On a welding carriage this piece grips the swinging shaft and lets the user set how far the torch leans. Measured from the shaft's axis (x along it, z up, y negative toward the torch), it holds a laminate sleeve 16 mm in diameter, whose 18 mm collar begins at x 10; an earthed housing ends at x −14 and needs 4 mm of air; and a steel disc with an M6 thread lies against it at y −17.5, its axis at z −19, kept from turning by a 4 mm dowel at x 5, z −7. The drive swings it with up to 5 N m, the torch hangs 30 N at y −51.5, the angle must hold through all of this yet loosen with one hand tool, and 300 are needed a year.

Housing and collar leave x −10 to 10, so the block is 20 mm wide and uses it all to spread its grip on the soft sleeve.

A slit 2.5 mm wide runs from the bottom up to the bore, and one M6 screw below the shaft closes it. The disc is the screw's nut, so the same screw holds the disc and locks the lean. The block is 32 mm deep there; an M6 × 40 screw with its washer leaves 6.4 mm in the disc.

The screw pulls 30 mm from the hinge above the bore, the sleeve presses back at 11 mm. Each kilonewton at the screw therefore squeezes with about 2.7 kN, and at a friction of 0.15 that holds 2 × 0.15 × 2,700 × 0.008 = 6.5 N m. The drive's 5 N m asks for little more than hand tightness.

The hinge is 6.5 mm thick and flexes at every setting, so I choose 7075 for its high yield. The block is milled and bored, then slit.

The part in build123d (millimetres):

```python
"""Split block."""

from build123d import *

X = Vector(1, 0, 0)
Y = Vector(0, 1, 0)
CUT = Mode.SUBTRACT
LOW = (Align.CENTER, Align.CENTER, Align.MIN)


def span(size, middle=0):
    return middle - size / 2, middle + size / 2


DOWEL, LEAD_IN = 4, 0.5
PRESS = 0.02
SLEEVE_D, SPLIT_X, SPLIT_Y, SPLIT_DROP, SLIT = 16, (54, 74), (-17.5, 14.5), 29, 2.5
SWIVEL_DROP = 19
SWIVEL_HOLE = 6.2
DISC_DOWEL = (5, 12)


def seat(at, way, across=None):
    """A place whose z points along way."""
    return Location(Plane(Vector(at), x_dir=across, z_dir=way))


def block(xs, ys, zs, mode=Mode.ADD):
    with Locations((sum(xs) / 2, sum(ys) / 2, sum(zs) / 2)):
        Box(abs(xs[1] - xs[0]), abs(ys[1] - ys[0]), abs(zs[1] - zs[0]), mode=mode)


def boss(points, way, d, length, mode=Mode.ADD):
    with Locations(*[seat(p, way) for p in points]):
        Cylinder(d / 2, length, align=LOW, mode=mode)


def drill(points, way, d, depth):
    boss(points, way, d, depth, CUT)


def sink(points, way, d, to):
    """A 90 degree cone from diameter d at the face down to diameter to."""
    with Locations(*[seat(p, way) for p in points]):
        Cone(d / 2, to / 2, (d - to) / 2, align=LOW, mode=CUT)


def bore(points, way, d, depth):
    """A fitting bore with its lead-in."""
    drill(points, way, d, depth)
    sink(points, way, d + 2 * LEAD_IN, d)


def outline(points, plane=Plane.XY):
    """A sketch through corners (u, v) or (u, v, radius)."""
    with BuildSketch(plane, mode=Mode.PRIVATE) as sketch:
        with BuildLine():
            Polyline([p[:2] for p in points], close=True)
        make_face()
        for u, v, radius in (p for p in points if len(p) == 3 and p[2]):
            fillet(sketch.vertices().sort_by_distance((u, v, 0))[0], radius)
    return sketch.sketch


def prism(axis, points, start, end, mode=Mode.ADD):
    """An outline extruded along an axis. Its corners are (y, z) along X, (x, z) along Y and (x, y) along Z."""
    plane = Plane.YZ.offset(start) if axis == X else Plane.XZ.offset(-start) if axis == Y else Plane.XY.offset(start)
    extrude(outline(points, plane), end - start, dir=axis, mode=mode)


(y0, y1), wide = SPLIT_Y, SPLIT_X[1] - SPLIT_X[0]
with BuildPart() as part:
    prism(X, [(y0, -SPLIT_DROP), (y1, -SPLIT_DROP), (y1, y1, 12), (y0, y1, 4)], *span(wide))
    bore([X * -wide / 2], X, SLEEVE_D, wide)
    block(span(wide), span(SLIT), (-SPLIT_DROP, 0), CUT)
    drill([(0, y0, -SWIVEL_DROP)], Y, SWIVEL_HOLE, y1 - y0)
    drill([(DISC_DOWEL[0], y0, DISC_DOWEL[1] - SWIVEL_DROP)], Y, DOWEL - PRESS, 8)

result = part.part
```
